- First reduction after the motor in a micro servo.
- Runs loose on a fixed 1.0 mm steel pin; z is measured up from the seat on which it rests.
- Input: 9-tooth nylon pinion, module 0.2, 20°, profile shift +0.5, 5.6 mm away. Its 2.8 mm hub begins at z 1.2 and overhangs this gear.
- Output: 39-tooth wheel, module 0.25, 20°, profile shift -0.4, tip radius 5.05 mm, 6.0 mm away on the opposite side, z 1.15 to 2.05.
- The next gear on the pin rests on this one at z 2.4. The two share 0.15 mm of end play.
- Case wall: radius 5.15 mm round the pin.
- Stall load 4.5 mN·m: 1 N on the input teeth, 4 N on the output teeth. Free speed 5,550 rpm.
- Greased; room air to damp air, -10 to 50 °C.
- 200,000 a year.

The axes fix the counts: 5.6 mm at module 0.2 gives a 47-tooth wheel, and 6.0 mm at module 0.25 gives a 9-tooth pinion.

Loads are small, so the wheel is only 0.8 mm thick. With all end play taken up it still keeps 0.2 mm from the wheel above and 0.25 mm from the motor pinion's hub. The pinion goes on to z 2.4, where it carries the next gear.

Between the 1.05 mm bore and the pinion's tooth roots there is only 0.39 mm of wall. Nylon flows readily into such a section, so the gear is moulded in PA6.

Nylon takes up water. About 0.7% of growth in room air closes this mesh by 5.6 x 0.007 = 0.04 mm, since the mating pinion is nylon too. The wheel's teeth are therefore moulded 0.04 mm further in. Dry, the mesh is a little slack; soaked, it would bind.

Three gates under the wheel sit in wells 0.2 mm deep.

The model, in CadQuery:

```python
"""First gear."""

import math
import cadquery as cq

DECK_Z = 16.6
LEAD_IN = 0.3
PRESSURE_ANGLE = 20
STAGE_1 = dict(module=0.2, pinion=9, wheel=47, shift=0.5, tips=(0.9, 1.2), backlash=0.03, swell=0.2)
STAGE_2 = dict(module=0.25, pinion=9, wheel=39, shift=0.4, tips=(0.95, 1.1), backlash=0.03)
ROOT_CLEARANCE, ROOT_ROUND = 0.15, {"pinion": 0.35, "wheel": 0.78}  # in modules: under the mate's tip, and the depth of the round root
RUN = 0.05  # of a gear's bore on its steel shaft
DECK_GAP = 0.25
WHEEL_GAP = 0.35
FIRST_FACE = 0.8
SECOND_FACE = 0.9
FIRST_Z = DECK_Z + DECK_GAP
SECOND_Z = FIRST_Z + FIRST_FACE + WHEEL_GAP
THIRD_Z = SECOND_Z + SECOND_FACE + WHEEL_GAP
FIRST_H = THIRD_Z - FIRST_Z
PIN_D = 1.0
GATE_R = {"first": 2.6, "second": 3.0, "third": 2.6, "output": 3.3}  # three pin gates under each wheel
WELL_D, WELL_H = 1.0, 0.2  # which are sunk


def polar(radius, degrees):
    return radius * math.cos(math.radians(degrees)), radius * math.sin(math.radians(degrees))


def gear_sizes(stage, member):
    """Teeth, profile shift, root radius and tip radius of a stage's "pinion" or "wheel"."""
    teeth = stage[member]
    shift, (addendum, mate) = (stage["shift"], stage["tips"]) if member == "pinion" else (-stage["shift"] - stage.get("swell", 0), stage["tips"][::-1])
    return teeth, shift, stage["module"] * (teeth / 2 + shift - mate - ROOT_CLEARANCE), stage["module"] * (teeth / 2 + shift + addendum)


def gear_plan(z, stage, member, facing):
    """Involute teeth with round roots at height z. A pinion turns a tooth towards facing (degrees), a wheel a gap."""
    teeth, shift, root, tip = gear_sizes(stage, member)
    module, alpha, pitch = stage["module"], math.radians(PRESSURE_ANGLE), 360 / teeth
    base = module * teeth / 2 * math.cos(alpha)

    def half_tooth(radius):
        roll = math.acos(min(base / radius, 1))
        at_pitch = (math.pi / 2 + 2 * shift * math.tan(alpha) - stage["backlash"] / module / 2) / teeth
        return math.degrees(at_pitch + math.tan(alpha) - alpha - math.tan(roll) + roll)

    foot = root + ROOT_ROUND[member] * module
    start = max(foot, base)
    radii = [start + (tip - start) * (k / 6) ** 1.5 for k in range(7)]
    lean = math.degrees(math.acos(base / start)) - half_tooth(foot)  # of the flank at its foot
    first = facing + (pitch / 2 if member == "wheel" else 0)
    plan = cq.Workplane("XY", origin=(0, 0, z)).moveTo(*polar(foot, first - half_tooth(foot)))
    for k in range(teeth):
        middle = first + pitch * k
        rising = [polar(r, middle - half_tooth(r)) for r in radii]
        falling = [polar(r, middle + half_tooth(r)) for r in reversed(radii)]
        if foot < base:  # inside the base circle the flanks are radial
            plan = plan.lineTo(*rising[0])
        plan = (
            plan.spline(rising[1:], includeCurrent=True)
            .threePointArc(polar(tip, middle), falling[0])
            .spline(falling[1:], includeCurrent=True)
        )
        if foot < base:
            plan = plan.lineTo(*polar(foot, middle + half_tooth(foot)))
        plan = plan.spline(
            [polar(root, middle + pitch / 2), polar(foot, middle + pitch - half_tooth(foot))],
            tangents=[polar(-1, middle - lean), polar(1, middle + pitch + lean)],
            includeCurrent=True,
        )
    return plan.close()


def gate_wells(radius):
    """Three shallow wells under a wheel, which hide the stubs of its gates."""
    well = cq.Solid.makeCone(WELL_D / 2, WELL_D / 2 - WELL_H / 2, WELL_H)
    return cq.Workplane("XY").polarArray(radius, 180, 360, 3).eachpoint(lambda loc: well.moved(loc))


def compound_gear(driven, driving, wheel_facing, pinion_facing, face, height, shaft):
    """A wheel and the next stage's pinion in one, to spin on a shaft."""
    wheel = gear_plan(0, driven, "wheel", wheel_facing).extrude(face)
    pinion = gear_plan(face, driving, "pinion", pinion_facing).extrude(height - face)
    bore = cq.Workplane("XY").circle((shaft + RUN) / 2).extrude(height)
    lead_in = cq.Workplane(obj=cq.Solid.makeCone((shaft + RUN + LEAD_IN) / 2, (shaft + RUN) / 2, LEAD_IN))
    return wheel.union(pinion).cut(bore).cut(lead_in)


gear = compound_gear(STAGE_1, STAGE_2, 0, 180, FIRST_FACE, FIRST_H, PIN_D)

result = gear.cut(gate_wells(GATE_R["first"]))
```
